A robot arm's shoulder has two round ends that need a cover plate: one on a resin cap, one on the cover of the upper arm's head. Both offer the same seat. Measure from its centre.

- A round recess, 90.6 mm across and 2 mm deep, with a flat floor.
- Four M3 threads on a 64 mm circle, 90° apart.
- On the cap, three screw wells open into the floor. They reach out to 44 mm from the centre and must be hidden.

People and the arm's hose brush past, so nothing may catch. The plate carries no load, but it is taken off whenever the boards or plugs behind are serviced. It stands in the rain. With two an arm we need 120 a year.

A flat disc does it, cut by laser from 5052 sheet, countersunk, chamfered and painted. At 90 mm across it leaves 0.3 mm round its edge in the recess, and covers the screw wells by 1 mm.

Nothing may catch, so the four screws are countersunk. An M3 countersink is 1.7 mm deep over its 3.4 mm hole, which rules out thin sheet: in 2 mm, flush with the rim, hardly any metal would be left under the head. I take 3.04 mm, which leaves 1.4. The disc then stands 1 mm out of its recess, and on a square edge of that height a sleeve or the hose could catch. So its upper edge has a 1 mm chamfer at 45° all round, which brings the edge down to the recess's rim.

The holes are 3.4 mm on the 64 mm circle. All four are alike, so the disc fits in any of four positions and at either end of the shoulder.

CAD program (CadQuery, mm):

```python
"""End disc 25."""

import cadquery as cq

CLEAR = {2: 2.4, 2.5: 2.9, 3: 3.4, 4: 4.5, 5: 5.5, 6: 6.6, 8: 9}
SUNK_HEAD = {2: (4.48, 1.3), 3: (6.72, 2), 4: (8.96, 2.5), 5: (11.2, 3)}  # ISO 10642: head, key
DISC_D, SCREW_PCD = 90, 64
DISC_T = 3.04
DISC_EDGE = 1  # chamfer on the part that stands out of the recess, so that nothing catches

disc = (
    cq.Workplane("XY")
    .circle(DISC_D / 2)
    .extrude(DISC_T)
    .faces(">Z")
    .edges()
    .chamfer(DISC_EDGE)
    .faces(">Z")
    .workplane(origin=(0, 0, DISC_T))
    .polarArray(SCREW_PCD / 2, 45, 360, 4)
    .cskHole(CLEAR[3], SUNK_HEAD[3][0], 90)
)

result = disc
```
